- The part of a heavy table's levelling foot that stands on the floor.
- Datum: the foot's axis and its top face.
- Carries a threaded stem on top: a shoulder 27 mm across, and below it a spigot 17.8 mm in diameter and 15 mm long. The joint is permanent.
- When screwed fully in, the top face meets the end of a leg 76.1 mm across.
- Load: up to 20 kN, on concrete that may slope 3°. An off-centre reaction bends the stem, which can take about 600 N m.
- Turned with a 12 mm bar while the table is empty.
- Indoors, with spatter and grinding dust.
- 1,200 a year.

The sloping floor decides the sole. On a flat sole the reaction would move out to the rim, 37 mm from the axis, and put 740 N m into the stem. I let only a land 45 mm across bear, which limits it to 20 kN x 22.5 mm = 450 N m. Outside the land the sole rises 1 mm toward the rim, so it clears slopes up to 3.7°. The price is floor pressure, about 20 MPa at full load on a level floor and more on a slope.

The disc is 76 mm across, to match the leg, and 20 mm thick. An 18 mm hole takes the spigot, which ends 5 mm short of the sole. A 90° countersink there holds the weld, so no bead stands under the foot.

Two opposite holes, 12 mm by 18 mm deep, take the bar.

It is turned from S355 bar, which welds readily to the stem, and is then cross-drilled and blackened.

The model, in build123d:

```python
"""Foot pad. The origin is on the axis, in the sole; the top face is at z = FOOT_H."""

from build123d import *

FOOT_D = 76
FOOT_H = 20
FOOT_EDGE = 1
SOLE_D, SOLE_RISE = 45, 1  # the sole bears near its axis, and its rim clears a floor that slopes 3 degrees
FOOT_HOLE = 18
WELD_VEE = 5
FOOT_TOMMY = (12, 18)

with BuildPart() as pad:
    with BuildSketch(Plane.XZ) as section:
        Polygon((0, 0), (SOLE_D / 2, 0), (FOOT_D / 2, SOLE_RISE), (FOOT_D / 2, FOOT_H), (0, FOOT_H), align=None)
        chamfer(section.vertices().group_by(Axis.X)[-1], FOOT_EDGE)
    revolve(axis=Axis.Z)
    with Locations(Rot(X=180)):
        CounterSinkHole(FOOT_HOLE / 2, FOOT_HOLE / 2 + WELD_VEE, counter_sink_angle=90)
    with Locations(*[Plane((0, side * FOOT_D / 2, FOOT_H / 2), z_dir=(0, side, 0)) for side in (1, -1)]):
        Hole(FOOT_TOMMY[0] / 2, FOOT_TOMMY[1])

result = pad.part
```
